A robot's lifting shaft needs a fixed stop near each end, in case the control overruns. At worst, 16 kg arrives at 2.8 m/s, about 62 J, and the spinning lift drive adds its own energy.

Interfaces, from the shaft's axis:

- Shaft: 25 mm, hardened, with ball tracks. It can't be drilled.
- A rubber bumper, 48 mm across and 10 thick, is glued to the face that strikes.
- A retaining ring in the shaft, about 29 mm outside and 34 over its lugs, backs the opposite face.
- The upper stop dips into a round hole of 56 mm and turns there with the shaft.
- It must be removable, since the shaft is fitted first.

The hall is dry, and 1,600 are needed a year.

The shaft can't be drilled, so the stop is a clamp ring: turned from C45, drilled, tapped, slit on one side and blackened.

It is 50 mm across, which supports the whole 48 mm bumper and leaves about 3 mm to the wall of the 56 mm hole. The height of 16 mm gives room for one M5 screw across the 1.6 mm slit, 19 mm from the axis. Its head sits in a 12 mm well, so that nothing much projects as the ring turns in the hole. About 9.7 mm of thread takes the screw on the far side.

The clamp only keeps the collar in place. In a crash the retaining ring behind it carries the force, so the bore's edge has a chamfer of just 0.5 mm, and the face bears on the ring over about 1.5 mm. How hard the bumper hits is still to be tested.

The model, in FreeCAD:

```python
"""Stop collar."""

import FreeCAD as App
import Part
from FreeCAD import Vector

CLEAR = {3: 3.4, 4: 4.5, 5: 5.5, 6: 6.6, 8: 9, 10: 11, 16: 18}
LEAD_IN = 0.5
QUILL = 25
COLLAR = (50, 16)
COLLAR_SCREW_X, COLLAR_SEAT, COLLAR_WELL, SLIT = 19, 5.5, 12, 1.6


def ring(inside, outside, high):
    return Part.makeCylinder(outside / 2, high).cut(Part.makeCylinder(inside / 2, high))


d, high = COLLAR


def screw_bore(diameter, y0, y1):
    """A cylinder from y0 up to y1 on the axis of the clamping screw."""
    return Part.makeCylinder(diameter / 2, y1 - y0, Vector(COLLAR_SCREW_X, y0, high / 2), Vector(0, 1, 0))


part = ring(QUILL, d, high)
part = part.makeChamfer(LEAD_IN, [e for e in part.Edges if isinstance(e.Curve, Part.Circle)])
part = part.cut(Part.makeBox(d / 2, SLIT, high, Vector(d / 4, -SLIT / 2, 0)))
part = part.cut(screw_bore(5, 0, d / 2))
part = part.cut(screw_bore(CLEAR[5], -COLLAR_SEAT, 0))
part = part.cut(screw_bore(COLLAR_WELL, -d / 2, -COLLAR_SEAT))

result = part
Part.show(result)
```
